Four 7004 bearings carry a hypoid pinion in an aluminium gearbox. Something has to hold their outer rings in, against 3.4 kN of thrust that reverses with the drive.

Datum is the end face of the last bearing, with its axis as centre. The outer ring is 42 mm across and stands 0.2 mm proud of the casting. The inner ring is about 31 mm across and turns. The casting offers a flat floor in a 68 mm recess, with four M4 threads, 9 mm deep, on a 53 mm circle. A gear hub of 26 mm passes through the middle, and the gear's 62 mm toothed disc turns 10 mm from the datum. The space runs in oil. We build 300 gearboxes a year.

A flat ring is enough, laser-cut from S235 and left bare, since it runs in oil. It is 64 mm across, so it drops into the recess with 2 mm to spare. The 36 mm hole leaves 3 mm of overlap on the outer ring and clears the turning inner ring.

Thickness is the real choice. Across a diameter between the screws, the plate carries 1.7 kN × (18.7 − 12.4) mm = 10.7 N m. Two 14 mm wide sections, 4 mm thick, see 143 MPa from that. At 3 mm it would be 255 MPa, above the steel's yield of 235.

The screws bend the plate too, since it spans the 0.2 mm gap. Tighten them to 1 N m, with thread locker: about 1.25 kN each, 5 kN in all. That outweighs the thrust and puts 210 MPa in the plate. The 3 N m that is usual for M4 would pull with 15 kN and bend it past yield.

With M4 cap heads the stack is 8 mm high, so the gear's disc passes 2 mm clear. The plate never touches the casting before it touches the ring: the 0.2 mm makes sure that the screws clamp the bearings.

CAD program (CadQuery, mm):

```python
"""J4 retainer."""

import cadquery as cq

CLEAR = {3: 3.4, 4: 4.5, 5: 5.5, 6: 6.6, 8: 9, 10: 11}


def make_j4_retainer():
    return (
        cq.Workplane("XY")
        .circle(64 / 2)
        .circle(36 / 2)
        .extrude(4)
        .faces(">Z")
        .workplane(origin=(0, 0, 4))
        .polarArray(53 / 2, 45, 360, 4)
        .hole(CLEAR[4])
    )


result = make_j4_retainer()
```
